The last shaft of a small gear drive turns a plastic arm through 135 degrees. Datum: shaft axis, arm's mid-plane z 0, drive toward +z; mm.

- Arm: 4 thick. The shaft may enter it as far as z 0.1 and must fit in one angular position only. An M1.6 x 3 screw comes from the far side through a 0.8 web.
- Main bush: bore 4, z 3.8 to 6.8, thrust face at 6.8.
- Tail bush: bore 2, z 14.95 to 16.75, thrust face at 14.95.
- Driving pinion: 10 teeth, module 0.4, 20 degrees, shift +0.4, 7.0 from the axis, usable from z 6.65 to 10.2. Ratio 2.5.
- Two wheels on the pinion's axis: 10.86 across, z 10.25 to 11.5 and 13.45 to 14.7. They leave a radius of 1.57 about the shaft's axis.
- Angle sensor: 2 mm D-bore, flat 0.62 from the axis, z 16.85 to 18.75.

Torque is 0.113 N m, or 0.184 at stall, with 8 to 13 N across the arm's tip. Greased, indoors. 500,000 a year.

Gear and shaft are one piece, so no joint between them can slip. Metal injection moulding in 42CrMo4 forms teeth, splines and flat together. The part is then tapped and hardened, and its journals are ground.

The gear has 25 teeth and is 3 mm wide. At stall a tooth carries 0.184 N m/5 mm = 37 N, roughly 92 MPa in bending. Its shift of -0.4 matches the pinion, and 0.06 mm of backlash comes off this gear.

Straight splines, 3.8 mm over 3 mm, drive the arm. One of eight places is empty, which fixes the position. Around the screw hole the core sees about 38 MPa in torsion at stall.

The journals are 0.04 mm under the bushes' bores. The gear's face and the tail shoulder each stand 0.1 mm off their bush, which keeps the shaft captive. Between gear and tail the core tapers to 2.6 mm.

CAD program (build123d, mm):

```python
"""Output shaft. Along z, with the arm's mid-plane at z 0; names that end in _X are places on z. With stock on its journals and no hole it is the moulded blank."""

import math
from build123d import *

DRAFT = 0.5
LEAN = math.tan(math.radians(DRAFT))
LEAD_IN = 0.3
ARM_T = 4
SPLINE_D = 3.8
SPLINE_ROOT_D = 3
SPLINE_W = 0.6
SPLINE_PLACES = 8
ARM_WEB = 0.8
COARSE = 0.4
PRESSURE_ANGLE = 20
SHIFT = 0.4
OUTPUT_TEETH = 25
BACKLASH = 0.06  # comes off the wheels, so that the pinions keep a land on their tips
OUTPUT_W = 3
WHEEL_W = 1.25
LAYER_GAP = 0.35
END_PLAY = 0.1
OUTPUT_X = 6.9
WHEEL_4_X = OUTPUT_X + OUTPUT_W + LAYER_GAP
WHEEL_3_X = WHEEL_4_X + WHEEL_W + LAYER_GAP
WHEEL_2_X = WHEEL_3_X + WHEEL_W + LAYER_GAP
WHEEL_1_X = WHEEL_2_X + WHEEL_W + LAYER_GAP
JOURNAL_D = 4
TAIL_D = 2.6
TAIL_JOURNAL_D = 2
RUN_PLAY = 0.04
TAIL_BUSH = dict(bore=TAIL_JOURNAL_D, outer=3, flange=4, length=1.8)
TAIL_BUSH_X = WHEEL_1_X - END_PLAY
SENSOR_X = TAIL_BUSH_X + TAIL_BUSH["length"]
SENSOR_T = 2
SENSOR_FLAT = 0.6
SHAFT_TAIL_X = SENSOR_X + SENSOR_T - END_PLAY
TAP_DRILL, TAP_DEEP, DRILL_DEEP = 1.25, 3, 4.2  # M1.6
M_D = 1.6
M_HEAD_H = 1.3
SHAFT_END_X = -ARM_T / 2 + M_HEAD_H + ARM_WEB  # the arm screw's head lies flush


def facing_down(z):
    return Plane((0, 0, z), x_dir=(-1, 0, 0), z_dir=(0, 0, -1))


def spline_outline(play=0.0):
    """Straight splines; one is left out, so that the arm goes on in one position only."""
    with BuildSketch() as outline:
        with PolarLocations(0, SPLINE_PLACES - 1, 360 / SPLINE_PLACES, 360 - 360 / SPLINE_PLACES):
            Rectangle(SPLINE_D, SPLINE_W + play, align=(Align.MIN, Align.CENTER))
        Circle((SPLINE_ROOT_D + play) / 2)
        Circle((SPLINE_D + play) / 2, mode=Mode.INTERSECT)
    return outline.sketch


def teeth(module, count, shift, thin=0.0):
    """An involute outline with a tooth on +x; thin is the backlash."""
    pressure = math.radians(PRESSURE_ANGLE)
    pitch = module * count / 2
    base, tip, root = pitch * math.cos(pressure), pitch + module * (1 + shift), pitch - module * (1.25 - shift)
    involute = lambda angle: math.tan(angle) - angle
    at_base = (module * (math.pi / 2 + 2 * shift * math.tan(pressure)) - thin) / (2 * pitch) + involute(pressure)
    half = lambda r: at_base - involute(math.acos(min(base / r, 1)))
    polar = lambda r, angle: (r * math.cos(angle), r * math.sin(angle))
    foot = max(base, root + 0.25 * module)
    radii = [foot + (tip - foot) * (k / 4) ** 1.5 for k in range(5)]
    step = 2 * math.pi / count
    with BuildSketch() as outline:
        with BuildLine():
            for middle in (k * step for k in range(count)):
                rising = [polar(r, middle - half(r)) for r in radii]
                falling = [polar(r, middle + half(r)) for r in reversed(radii)]
                Spline(*rising)
                ThreePointArc(rising[-1], polar(tip, middle), falling[0])
                Spline(*falling)
                ThreePointArc(falling[-1], polar(root, middle + step / 2), polar(foot, middle + step - half(foot)))
        make_face()
    return outline.sketch


stock = 0.0
tapped = True

shoulder, tail_shoulder = ARM_T / 2 + END_PLAY, TAIL_BUSH_X - END_PLAY
journal_r, tail_r = (JOURNAL_D - RUN_PLAY) / 2, (TAIL_JOURNAL_D - RUN_PLAY) / 2
with BuildPart() as shaft:
    with BuildSketch(Plane.XZ):
        Polygon((0, SHAFT_END_X), (SPLINE_D / 2 - LEAD_IN, SHAFT_END_X), (SPLINE_D / 2, SHAFT_END_X + LEAD_IN), (SPLINE_D / 2, shoulder),
                (journal_r + stock, shoulder + LEAD_IN), (journal_r + stock, OUTPUT_X), (TAIL_D / 2 + (tail_shoulder - OUTPUT_X - OUTPUT_W) * LEAN, OUTPUT_X + OUTPUT_W), (TAIL_D / 2, tail_shoulder),
                (tail_r + stock, tail_shoulder), (tail_r + stock, SHAFT_TAIL_X - LEAD_IN), (tail_r - LEAD_IN, SHAFT_TAIL_X), (0, SHAFT_TAIL_X), align=None)
    revolve(axis=Axis.Z)
    extrude(Plane.XY.offset(OUTPUT_X) * teeth(COARSE, OUTPUT_TEETH, -SHIFT, BACKLASH), amount=OUTPUT_W)
    # Splines for the arm
    with BuildSketch(Plane.XY.offset(SHAFT_END_X)):
        Circle(JOURNAL_D)
        add(spline_outline(), mode=Mode.SUBTRACT)
    extrude(amount=shoulder - SHAFT_END_X, mode=Mode.SUBTRACT)
    # Flat for the sensor's rotor
    with Locations((0, SENSOR_FLAT, SENSOR_X)):
        Box(TAIL_D, TAIL_D, SENSOR_T, align=(Align.CENTER, Align.MIN, Align.MIN), mode=Mode.SUBTRACT)
    if tapped:
        with Locations(facing_down(SHAFT_END_X)):
            Hole(TAP_DRILL / 2, DRILL_DEEP)
            Hole(M_D / 2, TAP_DEEP)

result = shaft.part
```
